- Housing of a lathe power chuck; guides three jaws and their plunger. 3,000 a year.
- Sizes in mm. Datum: front face z = 0, rear negative; jaws at 0, 120, 240°.
- Jaws: neck 34.96 wide, R2 at its root; rails 56 wide, z -20.02 to -34.98; keel 30 wide, to -38. They slide 3.7 inward from radius 104.5. An R20 gusset joins keel (radius 77) and hook (57). A line on the jaw's flank, at radius 93.25 when open, is read against stroke marks on the face, on the -y side of the jaw at 0°.
- Sprung 8 mm ball under each jaw, radius 92.
- Plunger: 131.96 diameter, shoulder at -32, 74 collar to -25; moves 16 rearward.
- Cover: flange 83.8 x 9.3, sleeve 57; three M5 screws on 70, midway between jaws.
- Adapter: 169.98 rim, front at -86, enters 5; three M6 screws on 150, midway between jaws.
- Six M12 spindle bolts on 133.4, 15° either side of 60, 180, 300°; heads sunk.
- Face: M10 work stops on 182. Rim: M10 lifting eye.
- Each jaw tilts with 2.2 kN m; 5,000 rpm; coolant.

The jaws try to tilt out of their guideways with 2.2 kN m each, so I want tough steel with hard ways. A 42CrMo4 ring, forged and toughened, is turned on both sides and milled. Only the ways and bore are induction hardened; then they and the outside are ground.

The guideways are 35 mm at the throat and 15 mm high behind it, which leaves 0.04 mm play. Their sides clear the rails, so the neck alone guides sideways. The lips in front of the rails are 20 mm thick, but only 10.7 mm under the cover. The ways run out through the rim to let the T-slot cutter pass.

The bolts stand at 66.7 mm radius and the plunger bore ends at 66, so each bolt lies in an open 16 mm groove. A notch 4.5 mm deep in each channel floor makes room for the hook's gusset. One rim thread would do for lifting; three keep the balance.

The model, in build123d:

```python
"""Body."""

from math import radians, tan
from build123d import *

JAWS = (0, 120, 240)
BETWEEN_JAWS = (60, 180, 300)
EDGE = 1
CLEAR = 0.4  # faces that only pass each other
PITCH = {4: 0.7, 5: 0.8, 6: 1, 8: 1.25, 10: 1.5, 12: 1.75}  # ISO metric coarse
DRILL_POINT = 140
STROKE, WEDGE_ANGLE = 16, 13
SLOPE = tan(radians(WEDGE_ANGLE))
JAW_STROKE = STROKE * SLOPE
HEAD_W = 30
ROOT_R = 2  # at the root of the jaw's neck; the lips that bear there are chamfered as much
BODY_D, BODY_L, FACE_CHAMFER = 210, 91, 3
FACE_GROOVES, FACE_GROOVE_DEPTH = (164, 98), 0.6
BOLT_CIRCLE, BOLT_HOLE, BOLT_SINK_D, BOLT_SINK_DEPTH = 133.4, 13.5, 20, 13  # ISO 702-1 A2-6, M12
BOLT_ANGLES = [a + side * 15 for a in BETWEEN_JAWS for side in (-1, 1)]
BOLT_CHAMFER = 0.8
STOP_CIRCLE, STOP_M, THREAD_MOUTH = 182, 10, 0.2  # face holes for work stops
EYE_Z, EYE_M, EYE_MOUTH = -45, 10, 0.5  # for a DIN 580 lifting eye; two more holes keep the balance
STOP_DEPTH, EYE_DEPTH = 15, 18
RECESS_D, RECESS_DEPTH = 170, 5  # standard recess of an 8 inch power chuck
CAVITY_D, CAVITY_Z, ENTRY_D, FRONT_BORE = 132, -32, 80, 58
BOLT_GROOVE_W = 16  # behind the cavity's floor, the bolts lie in grooves of bore and plunger
NOTCH_X, NOTCH_Z, NOTCH_R = 82, -43, 10.5  # room for the hook's gusset
JAW_W, JAW_END_X = 35, 104.5
RAIL_W = 56
RAIL_FRONT_Z = -20
RAIL_BACK_Z = -35
KEEL_W, KEEL_Z = HEAD_W, -38
CHANNEL_W, CHANNEL_Z = KEEL_W + 1, KEEL_Z - 0.5
TEE_TOP_Z = -9.5
TOOTH_PITCH = 1.5
TICK_X, TICK_L, TICK_DEPTH = JAW_END_X - 7.5 * TOOTH_PITCH, 5, 0.3
COVER_D = 84
COVER_CIRCLE = 70
COVER_M = 5
COVER_T = -TEE_TOP_Z - CLEAR / 2
STEADY_X = 92
STEADY_HOLE = 8.2
STEADY_FLOOR_Z = -60
ADAPTER_Z = RECESS_DEPTH - BODY_L
ADAPTER_CIRCLE = 150
ADAPTER_M = 6
ADAPTER_THREAD_DEPTH = 12
DOWN = (Align.CENTER, Align.CENTER, Align.MAX)


def on_circle(d, angles, z=0):
    return [Rot(0, 0, a) * Pos(d / 2, 0, z) for a in angles]


def radial(angle, r, z):
    """A place at radius r whose z points away from the axis."""
    return Rot(0, 0, angle) * Pos(r, 0, z) * Rot(0, 90, 0)


def mirrored(half):
    return half + [(-u, v) for u, v in reversed(half)]


def core_d(m):
    return round(m - PITCH[m] + 0.01, 1)


def core_depth(m, depth):
    """How deep the drill's full diameter goes under a blind thread."""
    return depth + 3 * PITCH[m]


def point_length(d):
    return d / 2 / tan(radians(DRILL_POINT / 2))


def turned(profile):
    """The solid of a list of (radius, z)."""
    with BuildPart() as solid:
        with BuildSketch(Plane.XZ):
            Polygon(*profile, align=None)
        revolve(axis=Axis.Z)
    return solid.part


def drilled(d, depth):
    return turned([(0, 0), (d / 2, 0), (d / 2, -depth), (0, -depth - point_length(d))])


def tapped(m, depth):
    return drilled(core_d(m), core_depth(m, depth)) + turned([(0, 0), (m / 2, 0), (m / 2, -depth), (0, -depth)])


def tick():
    """A V-line in a face at z = 0, from the origin to a round end on +y."""
    with BuildPart() as line:
        with BuildSketch(Plane.XZ):
            Polygon((-TICK_DEPTH, 0), (0, -TICK_DEPTH), (TICK_DEPTH, 0), align=None)
        extrude(amount=-TICK_L)
        with Locations((0, TICK_L)):
            Cone(0, TICK_DEPTH, TICK_DEPTH, align=DOWN)
    return line.part


r = BODY_D / 2
with BuildPart() as body:
    add(turned([
        (COVER_D / 2, 0), (r - FACE_CHAMFER, 0), (r, -FACE_CHAMFER), (r, EDGE - BODY_L), (r - EDGE, -BODY_L),
        (RECESS_D / 2 + EDGE, -BODY_L), (RECESS_D / 2, EDGE - BODY_L), (RECESS_D / 2, ADAPTER_Z),
        (CAVITY_D / 2 + EDGE, ADAPTER_Z), (CAVITY_D / 2, ADAPTER_Z + EDGE), (CAVITY_D / 2, CAVITY_Z),
        (ENTRY_D / 2, CAVITY_Z), (ENTRY_D / 2, RAIL_FRONT_Z), (FRONT_BORE / 2, RAIL_FRONT_Z),
        (FRONT_BORE / 2, -COVER_T), (COVER_D / 2, -COVER_T)]))
    with BuildSketch(Plane.XZ):  # face grooves
        with Locations([(d / 2, 0) for d in FACE_GROOVES]):
            RegularPolygon(FACE_GROOVE_DEPTH, 4)
    revolve(axis=Axis.Z, mode=Mode.SUBTRACT)
    for angle in JAWS:  # guideways
        with BuildSketch(Plane.YZ.rotated((0, 0, angle))):
            Polygon(*mirrored([
                (CHANNEL_W / 2, CHANNEL_Z), (CHANNEL_W / 2, RAIL_BACK_Z), ((RAIL_W + CLEAR) / 2, RAIL_BACK_Z),
                ((RAIL_W + CLEAR) / 2, RAIL_FRONT_Z), (JAW_W / 2 + ROOT_R, RAIL_FRONT_Z),
                (JAW_W / 2, RAIL_FRONT_Z + ROOT_R), (JAW_W / 2, 0)]), align=None)
        extrude(amount=r, mode=Mode.SUBTRACT)
    with BuildSketch(Plane.XY.offset(NOTCH_Z)):
        with Locations(on_circle(NOTCH_X, JAWS)):
            RectangleRounded(NOTCH_X, CHANNEL_W, NOTCH_R)
    extrude(amount=CHANNEL_Z - NOTCH_Z, mode=Mode.SUBTRACT)
    with BuildSketch(Plane.XY.offset(CAVITY_Z)):
        with Locations(on_circle(BOLT_CIRCLE / 2, BOLT_ANGLES)):
            SlotCenterToCenter(BOLT_CIRCLE / 2, BOLT_GROOVE_W)
    extrude(amount=ADAPTER_Z - CAVITY_Z, mode=Mode.SUBTRACT)
    with Locations([Pos(TICK_X - x, -JAW_W / 2) * Rot(0, 0, 180) for x in (0, JAW_STROKE)]):  # open and closed
        add(tick(), mode=Mode.SUBTRACT)
    with Locations(on_circle(2 * STEADY_X, JAWS, CHANNEL_Z)):
        Cylinder(STEADY_HOLE / 2, CHANNEL_Z - STEADY_FLOOR_Z, align=DOWN, mode=Mode.SUBTRACT)
    with Locations(on_circle(BOLT_CIRCLE, BOLT_ANGLES)):  # empty until the chuck is bolted to its spindle
        CounterBoreHole(BOLT_HOLE / 2, BOLT_SINK_D / 2, BOLT_SINK_DEPTH)
        Cone(BOLT_SINK_D / 2, BOLT_SINK_D / 2 + BOLT_CHAMFER, BOLT_CHAMFER, align=DOWN, mode=Mode.SUBTRACT)
    with Locations(on_circle(STOP_CIRCLE, BOLT_ANGLES)):
        add(tapped(STOP_M, STOP_DEPTH), mode=Mode.SUBTRACT)
        Cone(STOP_M / 2, STOP_M / 2 + THREAD_MOUTH, THREAD_MOUTH, align=DOWN, mode=Mode.SUBTRACT)
    with Locations(on_circle(COVER_CIRCLE, BETWEEN_JAWS)):
        Hole(COVER_M / 2, -RAIL_FRONT_Z)
    with Locations([place * Rot(180, 0, 0) for place in on_circle(ADAPTER_CIRCLE, BETWEEN_JAWS, ADAPTER_Z)]):
        add(tapped(ADAPTER_M, ADAPTER_THREAD_DEPTH), mode=Mode.SUBTRACT)
    with Locations([radial(a, r, EYE_Z) for a in BETWEEN_JAWS]):
        add(tapped(EYE_M, EYE_DEPTH), mode=Mode.SUBTRACT)
        Cone(EYE_M / 2, EYE_M / 2 + EYE_MOUTH, EYE_MOUTH, align=DOWN, mode=Mode.SUBTRACT)

result = body.part
```
